Datum for this robot forearm is the crossing of its roll and bend axes. It bolts to a flange 442 mm behind, with an 88 mm spigot and six M5 screws on 113 mm. In front it holds a wrist 76 mm wide, which swings 140° either way within 103 mm radius, by a reducer (63 mm body, 79 mm flange, eight M3 on 71 mm) and a bearing cap (56 mm body, 73 mm flange, eight M3 on 65 mm), both seating 47 mm off the centreline.

Two motors, 40 mm square and 100 mm long, lie across it 186 mm back, 22 mm above and below, on plates at the same 47 mm. Their belts run outside to the bend axis, under bolted covers. Each plate takes two M4, 142 mm back, and each cover six M3. A 4 mm pin through the bearing cap's prong, 44 mm in front of the bend axis, sets the wrist's zero. The rear collar has a flat for the roll axis's zero mark, and the neck takes an M8 screw from below, 393 mm back. From the front, a straight driver must reach eight M5 heads on a 52 mm circle, past a 17 mm cable grip 248 mm back. Bending reaches 258 N m. 1,000 a year.

One hollow casting can be fork, motor room and neck together, so it is sand cast in A356 with a single core. Both sides and the rear collar are then milled, and the two wrist bores are finished in one holding so that they line up.

The prongs stand 80 mm apart, 2 mm clear of the wrist on each side, and are 12 mm thick at mid-height, from where the draft thins them. The bearing seats sink 5 mm into them, which leaves 6.1 to 6.7 mm for the M3 threads, still twice their diameter. Behind, a window of 62 × 88 mm goes right through, since each motor is longer than the space between the sides. The bearing cap's prong also has a pad on top that nothing uses, since a pin sets the wrist's zero; it should come off the pattern.

The neck is about 94 mm across with 5.5 mm walls: 258,000/32,000 mm³ = 8 MPa. A 66 mm hole in the fork's floor admits the driver to the 52 mm circle. A slim bridge, 7 mm high, carries the cable grip, so the driver passes above and below it.

The model, in CadQuery:

```python
"""Forearm."""

import math
import cadquery as cq

FOREARM_LENGTH = 640
STOCK = 3  # left on a casting's machined faces
DRAFT = 1.5
LEAD = 0.5  # lead-in of seats, spigots and shaft ends


def polar(r, angle, x=0, y=0):
    return x + r * math.cos(math.radians(angle)), y + r * math.sin(math.radians(angle))


def both_sides(spots):
    return [*spots, *((x, -y) for x, y in reversed(spots))]


def spun(points):
    """A solid of revolution about z, from (radius, z)."""
    return cq.Workplane("XZ").polyline(points).close().revolve(360, (0, 0, 0), (0, 1, 0)).val()


def fitted_bore(d, depth):
    """The metal that a bore with a lead-in takes away, down from z = 0."""
    r = d / 2
    return spun([(0, -depth), (r, -depth), (r, -LEAD), (r + LEAD, 0), (r + LEAD, 0.01), (0, 0.01)])


def drafted(x0, x1, y0, y1, height):
    """A block that narrows away from the parting plane, to this height on both sides."""
    half = cq.Workplane("XY").moveTo((x0 + x1) / 2, (y0 + y1) / 2).rect(x1 - x0, y1 - y0).extrude(height, taper=DRAFT)
    return half.union(half.mirror("XY"))


def evenly(rows, count=18):
    """Rows at even steps of their first number, on curves that never overshoot the given ones."""
    rates = [[(v - u) / (b[0] - a[0]) for u, v in zip(a, b)] for a, b in zip(rows, rows[1:])]
    slopes = [rates[0], *([2 * p * q / (p + q) if p * q > 0 else 0 for p, q in zip(a, b)] for a, b in zip(rates, rates[1:])), rates[-1]]
    out = []
    for i in range(count):
        s = rows[0][0] + (rows[-1][0] - rows[0][0]) * i / (count - 1)
        k = min(sum(row[0] <= s for row in rows), len(rows) - 1) - 1
        h = rows[k + 1][0] - rows[k][0]
        t = (s - rows[k][0]) / h
        out.append([(1 + 2 * t) * (1 - t) ** 2 * a + t * (1 - t) ** 2 * h * p + t * t * (3 - 2 * t) * b + t * t * (t - 1) * h * q
                    for a, b, p, q in zip(rows[k], rows[k + 1], slopes[k], slopes[k + 1])])
    return out


def oval(x, y0, y1, z0, z1, full):
    """A link's section across x. full: 2 an ellipse, 6 nearly square. Both halves lean in from the widest line by the draft."""
    y, half, mid, edges = (y0 + y1) / 2, (y1 - y0) / 2, (z0 + z1) / 2, []
    for high in (z1 - mid, z0 - mid):
        lean = math.tan(math.radians(DRAFT)) * abs(high)
        turns = [k * math.pi / 400 for k in range(401)]
        rise = [abs(math.sin(t)) ** (2 / full) if 0 < k < 400 else 0 for k, t in enumerate(turns)]
        fine = [cq.Vector(x, y + (half - lean * r) * math.copysign(abs(math.cos(t)) ** (2 / full), math.cos(t)), mid + high * r)
                for t, r in zip(turns, rise)]
        run = [0]
        for a, b in zip(fine, fine[1:]):
            run.append(run[-1] + (b - a).Length)
        points = [fine[0]]
        for k in range(1, 12):
            s = run[-1] * k / 12
            i = sum(length <= s for length in run) - 1
            points.append(fine[i] + (fine[i + 1] - fine[i]) * ((s - run[i]) / (run[i + 1] - run[i])))
        points.append(fine[-1])
        ways = [cq.Vector(0, -lean, way * high).normalized() * (run[-1] / 12) for way in (1, -1)]
        edges.append(cq.Edge.makeSpline(points, tangents=ways, parameters=list(range(13)), scale=False))
    return cq.Wire.assembleEdges(edges)


def link(rows, wall=0):
    """A smooth body along x through rows (x, y0, y1, z0, z1, full); with a wall, the room inside it."""
    rows, sections = evenly(rows), []
    for k, row in enumerate(rows):
        a, b = rows[max(k - 1, 0)], rows[min(k + 1, len(rows) - 1)]
        sides = [row[i] + wall * math.hypot(1, (b[i] - a[i]) / (b[0] - a[0])) * (1 if i % 2 else -1) for i in range(1, 5)]
        sections.append(oval(row[0], *sides, row[5]))
    return cq.Workplane(obj=cq.Solid.makeLoft(sections))


def rod(d, low, high):
    """A round bar along x."""
    return cq.Workplane("YZ", origin=(low, 0, 0)).circle(d / 2).extrude(high - low)


MARK_LONG = 12
J4_SEAT = -170
J4_HIGH = 19
FOREARM_ROWS = [(146, -49, 49, -56, 56, 6), (200, -50, 50, -57, 57, 5), (240, -50, 50, -54, 54, 3.2), (285, -49, 49, -50, 50, 2.2),
                (350, -47, 47, -47, 47, 2), (410, -48, 48, -48, 48, 2), (436, -50, 50, -50, 50, 2)]
FOREARM_WALL = 5.5
FORK_GAP, FORK_DEEP, FORK_SIDE, FORK_SEAT = 40, 150, 52, 47
NOSE_R, HEAD_FULL, HEAD_END, HEAD_HALF, HEAD_CORNER = 52, 70, 232, 58, 30
MARK_PAD = [(-44, 8), (-40, 52), (-16, 67), (10, 67), (36, 30)]  # a pad that stands up on one prong; it bears no mark, as a pin sets J5's zero
HUB_THICK, COLLAR_THICK, FOREARM_COLLAR, FOREARM_PILOT = 9, 13, 126, 88
FORK_HOLE = 66  # in the fork's floor: a straight driver reaches the J4 output screws through it
BRIDGE_AT, BRIDGE_THICK, GRIP_BORE = 248, 8, 17  # a bridge across the neck holds the leads' front grip; the driver passes above and below it
J5_PIN_OUT = 44  # a 4 mm pin through the fork into the wrist sets J5's zero
FOREARM_END = FOREARM_LENGTH + J4_SEAT - J4_HIGH - HUB_THICK
MOTOR_OFF = 22  # the wrist motors lie crosswise, above and below the axis
FORK_BORES = [(79, 63, 71), (73, 56, 65)]  # flange, body and screw circle: the J5 reducer, the bearing cap opposite it
COVER_SPOTS = both_sides([(-23, 40), (84, 50), (204, 50)])
SIDES = [cq.Plane(origin=(0, FORK_SIDE, 0), xDir=(1, 0, 0), normal=(0, 1, 0)),
         cq.Plane(origin=(0, -FORK_SIDE, 0), xDir=(1, 0, 0), normal=(0, -1, 0))]  # the J5 drive's side, the J6 drive's side
SUNK = FORK_SIDE - FORK_SEAT
PRONG = FORK_SEAT - FORK_GAP


def head_outline(plane):
    """The side of the fork."""
    r, low = HEAD_CORNER, HEAD_HALF - HEAD_CORNER
    back = HEAD_END - HEAD_CORNER
    slant = math.degrees(math.atan2(low, HEAD_FULL) + math.acos((NOSE_R - r) / math.hypot(HEAD_FULL, low)))
    return (
        plane.moveTo(*polar(NOSE_R, slant))
        .threePointArc((-NOSE_R, 0), polar(NOSE_R, -slant))
        .lineTo(*polar(r, -slant, HEAD_FULL, -low))
        .threePointArc(polar(r, -(slant + 90) / 2, HEAD_FULL, -low), (HEAD_FULL, -HEAD_HALF))
        .lineTo(back, -HEAD_HALF)
        .threePointArc(polar(r, -45, back, -low), (HEAD_END, -low))
        .lineTo(HEAD_END, low)
        .threePointArc(polar(r, 45, back, low), (back, HEAD_HALF))
        .lineTo(HEAD_FULL, HEAD_HALF)
        .threePointArc(polar(r, (slant + 90) / 2, HEAD_FULL, low), polar(r, slant, HEAD_FULL, low))
        .close()
    )


def forearm_outside():
    cheek = drafted(-70, 250, -FORK_SIDE - 4, -FORK_GAP, 75)
    pad = cq.Workplane("XZ").polyline(MARK_PAD).close().extrude(60).edges("|Y").fillet(8)
    prongs = (
        head_outline(cq.Workplane("XZ", origin=(0, 60, 0))).extrude(120)
        .union(pad)
        .intersect(cheek.union(cheek.mirror("XZ")))
    )
    collar = rod(FOREARM_COLLAR, 420, 460).intersect(drafted(FOREARM_END - COLLAR_THICK, FOREARM_END + 4, -80, 80, 70))
    boss = cq.Solid.makeCone(9, 9 - 8 * math.tan(math.radians(8)), 8, cq.Vector(393, 0, -44), cq.Vector(0, 0, -1))
    return (
        link(FOREARM_ROWS)
        .intersect(drafted(FORK_DEEP, 450, -80, 80, 70))
        .union(prongs)
        .union(collar)
        .union(cq.Workplane(obj=boss))
    )


def forearm_core():
    """The neck's hollow and the motors' room."""
    bridge = (
        rod(GRIP_BORE + 12, BRIDGE_AT, BRIDGE_AT + BRIDGE_THICK)
        .union(cq.Workplane("YZ", origin=(BRIDGE_AT, 0, 0)).rect(2 * FORK_SIDE, BRIDGE_THICK - 1).extrude(BRIDGE_THICK))
        .edges("|X").filter(lambda e: abs(e.Center().y) < GRIP_BORE).fillet(3)
    )
    motors = cq.Workplane("XY").box(62, 2 * (FORK_SIDE + 25), 88).edges("|Y").fillet(7).translate((190, 0, 0))
    return (
        link(FOREARM_ROWS, FOREARM_WALL)
        .intersect(cq.Workplane("YZ", origin=(FORK_DEEP + 8, 0, 0)).rect(140, 140).extrude(265))
        .cut(bridge)
        .union(rod(80, 400, FOREARM_END + 35))
        .union(rod(FORK_HOLE, FORK_DEEP - 10, FORK_DEEP + 12))
        .union(motors)
    )


forearm = forearm_outside().cut(forearm_core())

# M3 x 7, with its 2.5 mm drill 8 deep
cover_tap = spun([(0, -8.45), (1.25, -8), (1.25, -7), (1.5, -7), (1.5, 0.2), (0, 0.2)])

for side, (flange, body, circle) in zip(SIDES, FORK_BORES):
    face = cq.Workplane(side)
    seat = face.workplane(offset=-SUNK)
    # cover seat
    forearm = forearm.cut(face.moveTo(90, 0).rect(330, 150).extrude(STOCK + 3))
    # flange room and wrist bore
    forearm = forearm.cut(seat.circle(flange / 2 + 1).extrude(SUNK + 0.5))
    forearm = forearm.cut(cq.Workplane(obj=fitted_bore(body, PRONG + 1).moved(cq.Location(seat.plane))))
    # motor plate seat
    forearm = forearm.cut(seat.moveTo(170.5, -MOTOR_OFF).rect(85, 45).extrude(SUNK + 1).edges("|Y").fillet(5))
    # wrist bearing, cover and motor plate screws
    forearm = forearm.cut(seat.polarArray(circle / 2, 22.5, 360, 8).circle(3 / 2).extrude(-PRONG - 1))
    forearm = forearm.cut(face.pushPoints(COVER_SPOTS).eachpoint(lambda loc: cover_tap.moved(loc), True))
    forearm = forearm.cut(seat.pushPoints([(142, -MOTOR_OFF - 12), (142, -MOTOR_OFF + 12)]).circle(4 / 2).extrude(-PRONG - 1))

# J5 zero pin
forearm = forearm.cut(cq.Workplane(SIDES[1]).moveTo(-J5_PIN_OUT, 0).circle(4 / 2).extrude(-(FORK_SIDE - FORK_GAP) - 1))

# zero mark's seat
forearm = forearm.cut(cq.Workplane("XZ", origin=(FOREARM_END - MARK_LONG / 2 - 0.4, -61.6, 0)).rect(24, 36).extrude(3))

# collar, hub pilot and collar screws
end = cq.Workplane("YZ", origin=(FOREARM_END, 0, 0))
forearm = forearm.cut(end.circle(FOREARM_COLLAR / 2 + 3).extrude(6))
forearm = forearm.cut(cq.Workplane(obj=fitted_bore(FOREARM_PILOT, 5).moved(cq.Location(end.plane))))
forearm = forearm.cut(end.polarArray(113 / 2, 30, 360, 6).circle(5 / 2).extrude(-COLLAR_THICK - 1))

# cable grip and neck screw
forearm = forearm.cut(rod(GRIP_BORE, BRIDGE_AT - 1, BRIDGE_AT + BRIDGE_THICK + 1))
forearm = forearm.cut(cq.Workplane("XY", origin=(393, 0, -52)).circle(8 / 2).extrude(11))

result = forearm
```
